A robot hand's little finger needs its middle segment, which links drive and which drives the fingertip in turn. Datum: the hinge at its root; z toward the tip, y toward the back.

- Root hinge: a tongue 6.8 mm wide, radius 7.2, on a 2.5 x 12 mm shoulder screw with a 4 mm head and an M2 nut. The knuckle turns 89° in a hollow of radius 7.6 and width 15.8 mm.
- First coupler: a 2 x 12 mm pin at (y, z) = (-3.9, 2.4), pulled with up to 240 N at motor stall.
- Tip hinge at z 22.5: a fork 7.4 mm wide on the same screw, in a knuckle of radius 6.5 and width 14.4, turning 48°.
- Second coupler, 1.9 mm thick, crosses inside from (0.8, 3.9) to (-6.7, 24.7).
- A 5 mm coil spring lies round the tip's screw, one 8 mm leg resting in this part.
- Pad seat at y -6.2, with 2.4 x 1.4 mm studs 11.2 mm apart at z 10.6.
- 100 a year.

Within 22.5 mm this part must be a fork at one end and a tongue at the other, with a link and a spring passing through. PETG printed back up forms that in one piece, with its layers along the finger.

At the root, two domed cheeks of 3.9 mm stand either side of a 7.4 mm gap. The first coupler's pin bears on 4.6 mm of them, so 240 N gives about 26 MPa. The screw is tight in the cheeks at 2.47 mm.

The tongue is 6.8 mm wide and reamed to 2.52 mm, so the tip turns on the screw's shoulder. A 2.5 mm slot lets the second coupler cross from back to palm side. Round the coil it widens to 4 mm, with a ledge at y 1.9 for the spring's leg, and that leaves leaves of 1.4 mm.

The part in build123d (millimetres):

```python
"""Little middle segment."""

import math
from build123d import *

PIVOT_D, PIVOT_GRIP, PIVOT_PLAY = 2.5, 0.03, 0.02  # the screw's ground shoulder is tight in both cheeks; only the tongue runs on it, greased
CHEEK_BORE, TONGUE_BORE = PIVOT_D - PIVOT_GRIP, PIVOT_D + PIVOT_PLAY
PIVOT_SHOULDER = 12
PIVOT_SEAT = 6.3
HEAD_ROOM = 4.6
NUT_ROOM = 4.1
PIN_D = 2
SHORT_PIN = 6
LONG_PIN = 12
PIN_FLOORS, KNOCK_OUT = {SHORT_PIN: 2.6, LONG_PIN: 5.8}, 1.2  # how far past the centre plane; the punch hole in the floor
SLOT, TONGUE, FORK = 2.5, 6.8, 7.4  # widths: the links' slot, the leaves beside it, the gap between the cheeks
LEAD_IN = 0.3
MIDDLE_W, MIDDLE_BACK, MIDDLE_END_BACK, MIDDLE_PALM, MIDDLE_CORNER, MIDDLE_START = 17, 8.8, 7.8, -6.2, 5.8, 1.5
SHORT = (22.5, 19)
KNUCKLE, END_KNUCKLE = (7.3, 15.2, 4.3), (6.5, 14.4, 4)  # domed cheeks: radius, width, corner
RUN_GAP = 0.3
MIDDLE_PAD_START = 6.5
MIDDLE_PAD_END = 7.8
STUD_D = 2.4
STUD_H = 1.4
STUD_PLAY = 0.5
STUD_X = 5.6
MIDDLE_LEVER = (4.6, 58)
SPRING_LEGS = (8, 9.5)
SPRING_ROOM, SPRING_SEAT, SPRING_ROOF = 4, 1.9, 2.4  # the pocket's width; y of the legs' seats, and of the pocket over the coil
THUMB_W = 18


def polar(radius, angle, at=(0, 0)):
    return at[0] - radius * math.sin(math.radians(angle)), at[1] + radius * math.cos(math.radians(angle))


SIDE, FRONT = Plane.YZ, Plane.XZ


def outline(points, plane=Plane.XY):
    """A face through corners; a third number rounds the corner."""
    marks = []
    for a, b, c in zip(points[-1:] + points, points, points[1:] + points[:1]):
        p = Vector(b[:2])
        u, v = (Vector(a[:2]) - p).normalized(), (Vector(c[:2]) - p).normalized()
        half, r = math.radians(u.get_angle(v)) / 2, b[2] if len(b) > 2 else 0
        marks.append((p + u * (r / math.tan(half)), p + (u + v).normalized() * (r / math.sin(half) - r), p + v * (r / math.tan(half))) if r else (p,))
    edges = []
    for mark, following in zip(marks, marks[1:] + marks[:1]):
        if len(mark) == 3:
            edges.append(Edge.make_three_point_arc(*mark))
        edges.append(Edge.make_line(mark[-1], following[0]))
    face = Face(Wire(edges))
    return plane * (face if face.normal_at().Z > 0 else -face)


def oblong(x0, x1, y0, y1, radius=0):
    return [(x0, y0, radius), (x1, y0, radius), (x1, y1, radius), (x0, y1, radius)]


def block(x0, x1, y0, y1, z0, z1):
    return Solid.make_box(x1 - x0, y1 - y0, z1 - z0, Plane((x0, y0, z0)))


def rod(d, start, way, length):
    return Solid.make_cylinder(d / 2, length, Plane(start, z_dir=way))


def hole(d, mouth, way, depth, lead=LEAD_IN):
    """A hole with a lead-in at its mouth."""
    section = outline([(0, 0), (d / 2 + lead, 0), (d / 2, lead), (d / 2, depth), (0, depth)], FRONT)
    return Plane(mouth, z_dir=way) * Solid.revolve(section, 360, Axis.Z)


def across(d, at, x0=-THUMB_W, x1=THUMB_W):
    return rod(d, (x0, *at), (1, 0, 0), x1 - x0)


def dome(size, z=0, grow=0):
    """A knuckle: a wheel about the hinge, with round shoulders."""
    radius, half, corner = size[0] + grow, size[1] / 2 + grow, size[2] + grow
    return Pos(0, 0, z) * Solid.revolve(outline([(-half, 0), (half, 0), (half, radius, corner), (-half, radius, corner)]), 360, Axis.X)


def arch(z, width, palm, back, corner):
    """A segment's section, round-shouldered on its back."""
    return outline([(-width / 2, palm), (width / 2, palm), (width / 2, back, corner), (-width / 2, back, corner)], Plane.XY.offset(z))


def pad_plane(start, fall=0):
    """A pad's seat: Z out of the palm side, Y along the segment."""
    return Plane((0, *start), x_dir=(1, 0, 0), z_dir=(0, *polar(1, 90 - fall)))


def studs(y, x=STUD_X, grow=0):
    return [rod(STUD_D + grow, (side * x, y, 0), (0, 0, -1), STUD_H + grow) for side in (-1, 1)]


def nut_pocket(floor, z=0):
    pocket = Plane((floor, 0, z), x_dir=(0, 0, 1), z_dir=(floor, 0, 0))
    return Solid.extrude(outline([polar(NUT_ROOM / math.sqrt(3), a) for a in range(30, 360, 60)], pocket), pocket.z_dir * 6)


def pivot_holes(z=0, head=-1):
    """One bore through both cheeks, between the head's counterbore and the nut's pocket."""
    mouth = (head * PIVOT_SEAT, 0, z)
    return [rod(HEAD_ROOM, mouth, (head, 0, 0), 6), hole(CHEEK_BORE, mouth, (-head, 0, 0), PIVOT_SHOULDER), nut_pocket(head * (PIVOT_SEAT - PIVOT_SHOULDER), z)]


def leaves(profile):
    """A tongue as wide as a fork takes it, with a lead-in on both faces."""
    with BuildPart(mode=Mode.PRIVATE) as tongue:
        extrude(profile, TONGUE / 2, both=True)
        chamfer([edge for face in tongue.faces().filter_by(SIDE) for edge in face.outer_wire().edges()], LEAD_IN)
    return tongue.part


def pin_hole(at, width, side=-1, punch=True):
    """Lead-in, bore and floor for a long pin that enters a piece of that width from one side."""
    start, lead = width / 2 + 0.1, LEAD_IN + 0.1
    mouth, inward = (side * start, *at), (-side, 0, 0)
    cuts = [hole(PIN_D, mouth, inward, start + PIN_FLOORS[LONG_PIN], lead), rod(PIN_D + 2 * lead, mouth, (side, 0, 0), 2)]
    return cuts + [rod(KNOCK_OUT, mouth, inward, width + 1)] * punch


def leaf_hole(d, at, side=-1, depth=TONGUE):
    return hole(d, (side * TONGUE / 2, *at), (-side, 0, 0), depth)


def middle_pad_length(size):
    return size[0] - MIDDLE_PAD_START - MIDDLE_PAD_END


MIDDLE_PAD_SEAT = pad_plane((MIDDLE_PALM, MIDDLE_PAD_START))
size = SHORT

end = size[0]
with BuildPart() as part:
    loft([arch(MIDDLE_START, MIDDLE_W, MIDDLE_PALM, MIDDLE_BACK, MIDDLE_CORNER), arch(end, MIDDLE_W, MIDDLE_PALM, MIDDLE_END_BACK, MIDDLE_CORNER)])
    extrude(outline([(10, 0), (10, end - 1.6), (0.5, end - 3.6, 4), (-4.2, end - 6, 2), (-8, end - 6.6), (-8, 0)], SIDE), MIDDLE_W, both=True, mode=Mode.INTERSECT)
    add(dome(KNUCKLE))
    add([across(2 * (KNUCKLE[0] + RUN_GAP), (0, 0), -FORK / 2, FORK / 2), block(-FORK / 2, FORK / 2, -12, 0, 0, MIDDLE_PAD_START - 1), dome(END_KNUCKLE, end, RUN_GAP)], mode=Mode.SUBTRACT)
    with BuildSketch(SIDE, mode=Mode.PRIVATE) as tongue:  # tongue of the end joint
        with Locations((0.8, end)):
            Circle(END_KNUCKLE[0] - 0.8)
        add(outline(oblong(-3, END_KNUCKLE[0], end - 8, end)))
    add(leaves(tongue.sketch))
    extrude(outline([(6, 4), (4.2, 9), (1, end - 8), (-1.9, end - 3), (-1.9, end + 7), (-9, end + 7), (-9, 4)], SIDE), SLOT / 2, both=True, mode=Mode.SUBTRACT)
    with BuildSketch(SIDE):  # pocket for the spring, with the seat of its leg
        add(outline([(SPRING_SEAT, end - SPRING_LEGS[0] - 1.5), (SPRING_SEAT, end - 4), (SPRING_ROOF, end - 3), (SPRING_ROOF, end + 7), (-9, end + 7), (-9, end - SPRING_LEGS[0] - 1.5)]))
    extrude(amount=SPRING_ROOM / 2, both=True, mode=Mode.SUBTRACT)
    add([*pivot_holes(), *pin_hole(polar(*MIDDLE_LEVER), KNUCKLE[1]), leaf_hole(TONGUE_BORE, (0, end))], mode=Mode.SUBTRACT)
    add([MIDDLE_PAD_SEAT * s for s in studs(middle_pad_length(size) / 2, grow=STUD_PLAY)], mode=Mode.SUBTRACT)

result = part.part
```
